Below a robot's turning base, a bundle of cables enters a tube on the turning axis. Something must hold the bundle still there, so that all its twist happens inside and above the tube.

- The bundle is gripped by a bought split rubber bush. It snaps into a 46 mm hole in a plate 6 to 6.5 mm thick, centred on the axis.
- Two posts with M6 threads stand 91 mm from the axis, on opposite sides. Their ends are level and 10 mm across flats.
- At right angles to the posts' line, a motor's flat side lies 31 mm from the axis. It extends 65 mm either way along that line.
- The bundle may pull with 100 N along the axis.
- Dry, up to 45 °C.
- 200 a year.

A flat strip across the two posts does the job, cut by laser from 6.35 mm aluminium sheet, a thickness that the bush accepts. 5052 doesn't rust, so it needs no paint.

The motor limits the width. Round the 46 mm hole the plate is 58 mm wide, which leaves 2 mm to the motor and a rim of 6 mm each side of the hole. That is the weakest section: 100 N in the middle of a 182 mm span gives 4,550 N mm, and two rims 6 mm wide and 6.35 mm thick take it at about 56 MPa, under a third of the sheet's yield strength.

From there both arms taper to rounded ends 16.8 mm wide, enough to bear on the posts. The 6.6 mm holes leave the M6 screws some play, so the plate can be centred on the tube before they are tightened.

The part in build123d (millimetres):

```python
"""J1 harness plate."""

import math
from dataclasses import dataclass, replace
from build123d import *

WAYS = {"X": Vector(1, 0, 0), "Y": Vector(0, 1, 0), "Z": Vector(0, 0, 1)}
PITCH = {3: 0.5, 4: 0.7, 5: 0.8, 6: 1, 8: 1.25, 10: 1.5, 12: 1.75, 16: 2}
FINE_PITCH = {8: 1, 12: 1.5, 16: 1.5, 24: 1.5}  # plugs, fittings and optics
CLEARANCE = {3: 3.4, 4: 4.5, 5: 5.5, 6: 6.6, 8: 9, 10: 11, 12: 13.5, 16: 17.5}
COUNTERBORE = {3: 6.5, 4: 8, 5: 10, 6: 11, 8: 15, 10: 18}
DRILL_POINT, JIG_POINT = 140, 118  # carbide drills, and those of the drill press
LARGEST_BORED = 100  # wider seats are milled round
MILLED_PLAY = 0.1  # more play in those: the part centres on its mate, or sets the gears' backlash, before its screws are tightened
RING_CORD = 2
RING_ROOM = 1.5


def polar(radius, degrees):
    return radius * math.cos(math.radians(degrees)), radius * math.sin(math.radians(degrees))


def circle_of(count, radius, first=0):
    return [polar(radius, first + 360 * k / count) for k in range(count)]


def level(axis, at):
    """The sketch plane across an axis: (y, z) across X, (x, z) across Y, (x, y) across Z."""
    return {"X": Plane.YZ.offset(at), "Y": Plane.XZ.offset(-at), "Z": Plane.XY.offset(at)}[axis]


def disc(d, at=(0, 0)):
    return Face(Wire.make_circle(d / 2, Plane((*at, 0))))


def outline(points):
    """A closed sketch through corners (u, v), or (u, v, radius) where they are rounded."""
    ends = []
    for before, corner, after in zip([points[-1], *points], points, [*points[1:], points[0]]):
        here = Vector(*corner[:2])
        back, on = (Vector(*before[:2]) - here).normalized(), (Vector(*after[:2]) - here).normalized()
        radius, half = corner[2] if len(corner) > 2 else 0, math.radians(back.get_angle(on)) / 2
        run = radius / math.tan(half)
        ends.append((here + back * run, here + (back + on).normalized() * radius * (1 / math.sin(half) - 1), here + on * run) if radius else (here,))
    edges = []
    for corner, after in zip(ends, [*ends[1:], ends[0]]):
        if len(corner) == 3:
            edges.append(Edge.make_three_point_arc(*corner))
        if (after[0] - corner[-1]).length > 1e-6:
            edges.append(Edge.make_line(corner[-1], after[0]))
    return Face(Wire(edges))


def teardrop(first, second):
    """Two circles (u, v, radius) and their common tangents."""
    a, b = Vector(*first[:2]), Vector(*second[:2])
    along, lean = (b - a).normalized(), (first[2] - second[2]) / (b - a).length
    left, right = (along * lean + Vector(-along.Y, along.X) * side * math.sqrt(1 - lean**2) for side in (1, -1))
    return Face(Wire([
        Edge.make_three_point_arc(a + left * first[2], a - along * first[2], a + right * first[2]),
        Edge.make_line(a + right * first[2], b + right * second[2]),
        Edge.make_three_point_arc(b + right * second[2], b + along * second[2], b + left * second[2]),
        Edge.make_line(b + left * second[2], a + left * first[2])]))


def pad(axis, start, end, *sketches, mode=Mode.ADD):
    extrude([level(axis, start) * s for s in sketches], amount=abs(end - start), dir=WAYS[axis] * math.copysign(1, end - start), mode=mode)


def pocket(axis, start, end, *sketches):
    pad(axis, start, end, *sketches, mode=Mode.SUBTRACT)


def chamfered(profile):
    """A turned profile of corners (diameter, z), or (diameter, z, chamfer), as plain corners."""
    out = []
    for before, corner, after in zip([profile[-1], *profile], profile, [*profile[1:], profile[0]]):
        for other in (before, after) if len(corner) > 2 else (None,):
            share = corner[2] / math.hypot((other[0] - corner[0]) / 2, other[1] - corner[1]) if other else 0
            out.append(tuple(round(corner[k] + ((other or corner)[k] - corner[k]) * share, 4) for k in (0, 1)))
    return out


def half_section(profile):
    return Plane.XZ * outline([(d / 2, z) for d, z in chamfered(profile)])


def spots(side, at, places):
    """The way out of a face ("+Z", "-Y") and points on it."""
    return WAYS[side[1]] * int(side[0] + "1"), tuple(level(side[1], at).from_local_coords(tuple(p[:2])) for p in places)


@dataclass(frozen=True)
class Pattern:
    way: Vector
    points: tuple

    def moved(self, place):
        turn = Location((0, 0, 0), place.orientation)
        return replace(self, way=(turn * Pos(self.way)).position, points=tuple((place * Pos(p)).position for p in self.points))

    def lowered(self, by):
        return tuple(p - self.way * by for p in self.points)

    def places(self):
        return [Plane(p, z_dir=self.way).location for p in self.points]


@dataclass(frozen=True)
class Holes(Pattern):
    """Like holes under their points: "drilled", "reamed" or "tapped". `sink` is the depth of a counterbore above them, and `passage`
    the depth to which the tap drill runs on."""
    d: float
    depth: float
    kind: str = "drilled"
    through: bool = False
    sink: float = 0
    sink_d: float = 0
    fine: bool = False
    passage: float = 0
    point: float = DRILL_POINT

    def jigged(self):
        """As the drill press leaves them: its reamer runs down to the drill's point."""
        return replace(self, passage=self.depth, point=JIG_POINT)

    @property
    def pitch(self):
        return FINE_PITCH[self.d] if self.fine else PITCH.get(self.d, 0)

    @property
    def drill_d(self):
        return {"drilled": self.d, "reamed": round(self.d) - (0.2 if self.d < 13 else 0.5), "tapped": round(self.d - self.pitch + 0.01, 1)}[self.kind]

    @property
    def drill_depth(self):
        return self.passage or self.depth + {"drilled": 0, "reamed": 1, "tapped": math.ceil(1.6 * self.pitch)}[self.kind]

    def profile(self):
        top = [(0, self.sink + 0.5), (self.sink_d, self.sink + 0.5), (self.sink_d, 0), (self.d, 0)] if self.sink else [(0, 0.01), (self.d, 0.01)]
        if self.through:
            return [*top, (self.d, -self.depth - 0.01), (0, -self.depth - 0.01)]
        point = self.drill_depth + self.drill_d / 2 / math.tan(math.radians(self.point / 2))
        core = [(self.drill_d, -z) for z in sorted({self.depth, self.drill_depth})] if self.kind != "drilled" else []
        return [*top, (self.d, -self.depth), *core, (0, -point)]

    def threads(self):
        return [{"male": False, "d": self.d, "pitch": self.pitch, "from": tuple(a), "to": tuple(b)}
                for a, b in zip(self.points, self.lowered(self.depth))]


@dataclass(frozen=True)
class Screws(Pattern):
    """Like screws with their heads seated at the points; `grip` is what they clamp."""
    size: int
    length: float
    grip: float
    standard: str = "ISO4762"

    def clear(self, sink=0, depth=None):
        return Holes(self.way, self.points, CLEARANCE[self.size], depth or self.grip, through=True, sink=sink, sink_d=COUNTERBORE.get(self.size, 0))

    def tapped(self, through=0):
        depth = through or math.ceil(self.length - self.grip + 1.6 * PITCH[self.size])
        return Holes(self.way, self.lowered(self.grip), self.size, depth, "tapped", bool(through))

    def shallow(self, point=DRILL_POINT):
        """Their holes in a thin wall that has to stay shut: tapped and drilled no deeper than they need."""
        run_out = round(1.6 * PITCH[self.size], 1)
        depth = round(self.length - self.grip + run_out, 1)
        return replace(self.tapped(), depth=depth, passage=depth + run_out, point=point)


def holes(*patterns):
    """Cuts patterns of holes or bores."""
    drills = [Solid.revolve(half_section(pattern.profile()), 360, Axis.Z) for pattern in patterns]
    add([place * drill for drill, pattern in zip(drills, patterns) for place in pattern.places()], mode=Mode.SUBTRACT)


def seat_for(spigot):
    """The seat of a bought unit's spigot."""
    return spigot + MILLED_PLAY * (spigot > LARGEST_BORED)


GREASE_STUD = (6, 5)  # thread and length on each hose fitting
GREASE_WAY = 5


@dataclass(frozen=True)
class Servo:
    name: str
    frame: float
    corners: float  # the flange's diameter across them
    flange: float
    pilot: tuple  # diameter, height
    bolt_radius: float
    bolt: int
    lengths: tuple  # stator, brake, encoder
    diameters: tuple  # rotor, brake, encoder
    shaft: tuple  # diameter, shoulder, end, thread in the end
    key: float  # its width; 0 for a flat
    grams: tuple  # stator, rotor, brake, encoder
    seal: tuple = ()  # outside and width of the oil seal in its nose, where that faces a gear room

    @property
    def journal(self):
        return self.shaft[0] + 6

    @property
    def ring(self):
        """The O-ring between the end of its pilot and the floor of the seat: bore, cord."""
        return self.pilot[0] - 2 * RING_CORD, RING_CORD

    @property
    def seat_depth(self):
        return self.pilot[1] + RING_ROOM

    @property
    def bolts(self):
        return circle_of(4, self.bolt_radius, 45)

    @property
    def sockets(self):
        """Power and signal socket: x of the mouth, z, diameter."""
        stator, brake, encoder = self.lengths
        return (self.diameters[1] / 2 + self.frame / 14, -stator - brake / 2, brake * 0.6), (self.diameters[2] / 2 + 8, -stator - brake - encoder / 2,
                                                                                             12)


LARGE_SERVO = Servo("AC servo motor 2.7 kW 12 N m 5000 rpm 200 V, with 24 V brake 16 N m and absolute encoder",
                    130, 165, 12, (110, 4), 72.5, 8, (130, 42, 28), (74, 112, 84), (22, 20, 37.5, 6), 6, (6200, 2900, 1700, 300), (47, 7))


@dataclass(frozen=True)
class Reducer:
    name: str
    ratio: float
    flange: tuple  # diameter, back, front
    spigot: tuple  # diameter, back
    nose: tuple  # diameter, front
    carrier: tuple  # diameter in front, diameter behind, bore
    grams: tuple  # case, carrier, input
    seal: tuple = ()  # outside and width of the shaft seal in its nose

    @property
    def seat(self):
        return seat_for(self.spigot[0])


J1_REDUCER = Reducer("hollow cycloidal reducer size 120, 36.75:1, 1176 N m, with angular-contact main bearings 3920 N m",
                     36.75, (250, -44, -22), (199, -72), (205, -8), (170, 160, 84), (7700, 12000, 1300), (190, 8))


@dataclass(frozen=True)
class Guide:
    """Grips the harness ahead of a hollow joint: a split bush in a plate, on two posts behind the gear case."""
    bush: tuple  # bore, seat
    rim: float
    post: tuple  # thread, across flats, length
    post_spot: tuple  # the other one lies opposite
    screw_length: float

    @property
    def post_spots(self):
        return [self.post_spot, tuple(-v for v in self.post_spot)]

    @property
    def screws(self):
        return Screws(*spots("+Z", GUIDE_THICK, self.post_spots), self.post[0], self.screw_length, GUIDE_THICK)


GUIDE_THICK = 6.35
POST_STUD = 8


@dataclass(frozen=True)
class SpurStage:
    """A servo beside a hollow reducer's axis: pinion, centre wheel, gear case and cable tube."""
    reducer: Reducer
    servo: Servo
    teeth: tuple
    bearing: float  # of the motor about the axis
    motor_face: float
    wheel: tuple  # back, front, bore
    floor: float  # of the wheel's room
    pad_top: float
    lobe: tuple  # diameter and top of the pinion's room
    tube: tuple  # outside, inside, front end
    seal: tuple  # outside, width
    washer: tuple  # diameter, thickness
    case_screws: Screws
    carrier_screws: Screws
    wheel_screws: Screws
    cover_screws: Screws
    motor_screw_length: float
    tube_press: float
    guide: Guide
    inlet_spot: tuple  # for grease, in the gear case's floor
    outlet: tuple  # radius and bearing of the way that leads it back from behind the output seal, through the walls of reducer and gear case
    head_room: tuple = ()  # in a thick floor, for the wheel's screws: diameter, floor

    @property
    def grease_holes(self):
        inlet = Holes(*spots("-Z", self.motor_face, [self.inlet_spot]), GREASE_STUD[0], self.floor - self.motor_face, "tapped", True)
        return [inlet, Holes(*spots("-Z", self.motor_face, [polar(*self.outlet)]), GREASE_STUD[0], GREASE_STUD[1] + 3, "tapped",
                             passage=self.outlet_way.depth)]

    @property
    def outlet_way(self):
        """The half of it that is drilled from the reducer's side of the gear case."""
        back = self.reducer.spigot[1]
        return Holes(*spots("+Z", back, [polar(*self.outlet)]), GREASE_WAY, (back - self.motor_face) / 2 + 1)

    @property
    def guide_at(self):
        """The guide plate's face on its posts; z points away from the gear case."""
        return Pos(0, 0, self.motor_face - self.guide.post[2]) * Rot(180, 0, 0)

    @property
    def post_holes(self):
        return Screws(*spots("+Z", -self.guide.post[2], self.guide.post_spots), self.guide.post[0], POST_STUD, 0).tapped().moved(self.guide_at)

    @property
    def motor_spot(self):
        return polar(GEAR_MODULE * sum(self.teeth) / 2, self.bearing)

    @property
    def motor_screws(self):
        places = [(self.motor_spot[0] + u, self.motor_spot[1] + v) for u, v in self.servo.bolts]
        return Screws(*spots("-Z", self.motor_face - self.servo.flange, places), self.servo.bolt, self.motor_screw_length, self.servo.flange)

    @property
    def pinion_screw(self):
        _, _, end, thread = self.servo.shaft
        return Screws(*spots("+Z", end + 0.5 + self.washer[1], [(0, 0)]), thread, 2.5 * thread + (thread > 4), 0.5 + self.washer[1], "ISO7380")


GEAR_MODULE = 1.5
J1_STAGE = SpurStage(J1_REDUCER, LARGE_SERVO, (28, 100), 0, -124, (-103, -87, 62), -104.5, -99, (52, -78), (56, 50, 16), (72, 7), (28, 2.5),
                     Screws(*spots("+Z", -22, circle_of(12, 114, 15)), 10, 40, 22),
                     Screws(*spots("-Z", -72, circle_of(12, 64)), 12, 100, 72),
                     Screws(*spots("-Z", -103, circle_of(6, 36.5)), 5, 25, 14),
                     Screws(*spots("-Z", -124, [polar(91, a) for a in (58, 105, 155, 205, 255, 302)]), 8, 65, 52), 25,
                     0.09, Guide((38, 46), 58, (6, 10, 10), (0, 91), 12), polar(62, -135), (91, 130), (88, -110))


def point(frame, *at):
    return [round(v, 4) for v in (frame * Pos(*at)).position]


guide = J1_STAGE.guide

with BuildPart() as plate:
    pad("Z", 0, GUIDE_THICK, *(teardrop((0, 0, guide.rim / 2), (*spot, 1.4 * guide.post[0])) for spot in guide.post_spots))
    pocket("Z", 0, GUIDE_THICK, disc(guide.bush[1]))
    holes(guide.screws.clear())

result = plate.part
```
